A rover's arm turns on an upright shaft driven by a worm wheel. One part must fill the space on that shaft between the wheel and the upper bearing.

- Datum: the upper face of the wheel's hub. The bearing's inner ring starts 25.1 mm above it.
- The shaft is 30 mm in diameter. The inner ring's face ends at 35.4 mm diameter, and a seal lies beyond it.
- The worm pushes the wheel along the shaft with up to 0.8 kN, and the part passes this to the inner ring.
- A small magnet sits in the shaft 21 mm above the datum, under the part. A Hall switch, its tip 18.3 mm from the axis, must sense it.
- The part turns with the shaft, 90° either way.
- One is needed a year.

The magnet settles the material. The Hall switch looks through this part, and a steel ring would draw the field away, so it is aluminium 6061, turned from tube.

Its length is 25.0 mm, which leaves 0.1 mm of end play. The bore of 30.1 mm slips over the shaft.

The outside is 33.6 mm. That stays within the inner ring's 35.4 mm face, so the ring cannot rub the seal, and it leaves 1.5 mm to the switch's tip.

With 0.2 mm chamfers on the outer edges, about 154 mm² of face is left. At 0.8 kN that is 5 MPa, so the thin 1.75 mm wall is ample.

The part in CadQuery (millimetres):

```python
"""Shaft ring."""

import cadquery as cq

FLOAT = 0.1
BEARINGS = {"608": (8, 22, 7), "8x22x11": (8, 22, 11), "7002": (15, 32, 9), "6804": (20, 32, 7), "6906": (30, 47, 9), "6810": (50, 65, 7)}  # ISO 15: bore, outside, width
BELLY = 291
SHEET = 2
FLOOR = BELLY + SHEET
BOX_Z = 22
BOX_LIP = 2
SHAFT_D = 30
SHAFT_COLLAR = 33.6
GEAR_KEY = (8, 7, 20)
YAW_FLANGE_T = 13
YAW_GAP = 1
FOOT_T = 6
FOOT_Z = FLOOR + SHEET
YAW_BOX_Z = FOOT_Z + FOOT_T + BOX_Z
FORK_Z = 384

SEAT_END = BOX_Z - BOX_LIP
RING_Z = SEAT_END - BEARINGS["6906"][2]
KEY_Z = RING_Z - FLOAT - GEAR_KEY[2] / 2  # the middle of key and hub
HUB_HIGH = KEY_Z + GEAR_KEY[2] / 2
YAW_FACE = FORK_Z - YAW_BOX_Z
YAW_HEAD_Z = YAW_FACE - YAW_FLANGE_T
YAW_FLOOR = YAW_HEAD_Z - YAW_GAP
YAW_RING_Z = YAW_FLOOR - BOX_Z + RING_Z


def make_shaft_ring():
    return (
        cq.Workplane("XY")
        .circle(SHAFT_COLLAR / 2)
        .extrude(YAW_RING_Z - HUB_HIGH - FLOAT)
        .edges("%CIRCLE")
        .chamfer(0.2)
        .faces(">Z")
        .workplane()
        .hole(SHAFT_D + 0.1)
    )


result = make_shaft_ring()
```
